In a lifting robot two cross shafts raise the load. On each, one two-armed lever turns the push or pull of a rod into lift. Yearly need: 3,000.

Datum: the shaft's axis, with the lift at mid stroke.
- Shaft: 25 mm, with a key 8 mm wide and 20 mm long that stands 3 mm proud.
- Lift link: 20 mm pin, 70 mm to the side, running in a dry bush 23 mm outside and 20 mm long. Link plates stand 21 mm apart.
- Rod: 20 mm pin, 70 mm straight below the shaft. On one shaft this pin is pressed in on the bench. On the other it slides in by hand during assembly, and must not turn afterwards. There it carries two rods: one pulls the lever, and the other passes the push on to the first shaft. Each rod runs beside the lever, 17 mm from middle to middle.
- The lever swings 25 degrees each way.
- Loads: 3.1 kN at the link, 4.6 kN at the rod, 220 N m through the key. Where there are two rods, one pulls with 6.3 kN and the other pushes back with up to 4.6 kN; the lever takes the difference, at most 4.6 kN.
- One design must serve both shafts.

The lever is flat, so it is laser-cut from 20 mm S355, which leaves 0.5 mm to each link plate. All three eyes are bored in one set-up, which keeps them parallel and at their 70 mm distances.

The hub is 48 mm across and the two outer eyes 40 mm, joined by tangent webs. A 20 mm radius fills the corner between the arms. The link's eye is bored 23 mm for its bush and the rod's eye 20 mm for the pin itself. An M6 cross hole in that eye takes a set screw, which holds the pin that slides in.

The key is the tightest point: 220 N m at 12.5 mm radius is 17.6 kN, and on 3 x 20 mm that presses with 293 MPa, against a yield of about 345. The keyway points along the link's arm, where the web backs it.

Two rods on one pin also twist the lever: 6.3 and 4.6 kN, each at 17 mm, make 185 N m. In the rod's eye, 20 mm across and 20 mm long, that presses with up to 139 MPa, and the difference of 1.7 kN adds 4: half of what the key's side bears.

The model, in FreeCAD:

```python
"""Bell crank."""

import math
import FreeCAD as App
import Part
from FreeCAD import Vector

LEAD = 0.5  # lead-in of bores and spigots
ARM = 70
PIN_D = 20
EYE_D = 40
SHAFT_D = 25
ARM_T = 20
ARM_HUB = 48
BUSH_D = 23
KEY = (8, 7, 20)  # DIN 6885 B


def polar(radius, degrees):
    return Vector(radius * math.cos(math.radians(degrees)), radius * math.sin(math.radians(degrees)), 0)


def bored(d, depth, lead=LEAD):
    """A bore down from z = 0 with its lead-in."""
    r = d / 2
    bore = Part.makeCylinder(r, depth - lead, Vector(0, 0, -depth))
    mouth = Part.makeCone(r, r + lead, lead, Vector(0, 0, -lead))
    return bore.fuse(mouth)


def keyway(d, width, depth, height):
    """A hub's DIN 6885 keyway, toward +x."""
    return Part.makeBox(d / 2 + depth, width, height, Vector(0, -width / 2, 0))


HUB_KEYWAY = 3.3


def arm_outline():
    """The hub and two eyes, the webs between their tangents, and a round inner corner."""
    open_by = math.degrees(math.acos((ARM_HUB - EYE_D) / 2 / ARM))
    radius = 20
    c = (ARM_HUB / 2 + radius) / (math.cos(math.radians(open_by)) + math.sin(math.radians(open_by)))
    arcs = [
        # centre, radius, start, middle and end angles
        (Vector(0, 0, 0), ARM_HUB / 2, open_by, 135, 270 - open_by),
        (Vector(0, -ARM, 0), EYE_D / 2, 270 - open_by, 270, 270 + open_by),
        (Vector(c, -c, 0), radius, 90 + open_by, 135, 180 - open_by),
        (Vector(ARM, 0, 0), EYE_D / 2, -open_by, 0, open_by),
    ]
    points = [[at + polar(r, angle) for angle in angles] for at, r, *angles in arcs]
    edges = []
    for arc, following in zip(points, points[1:] + points[:1]):
        edges.append(Part.Arc(*arc).toShape())
        edges.append(Part.LineSegment(arc[2], following[0]).toShape())
    return Part.Face(Part.Wire(edges))


part = arm_outline().extrude(Vector(0, 0, ARM_T))
for at, d in [((0, 0), SHAFT_D), ((ARM, 0), BUSH_D), ((0, -ARM), PIN_D)]:
    part = part.cut(bored(d, ARM_T + 1).translated(Vector(*at, ARM_T)))
part = part.cut(keyway(SHAFT_D, KEY[0], HUB_KEYWAY, ARM_T))
part = part.cut(Part.makeCylinder(3, EYE_D, Vector(0, -ARM, ARM_T / 2), Vector(-1, 0, 0)))  # for the lever pin's set screw

result = part.removeSplitter()
Part.show(result)
```
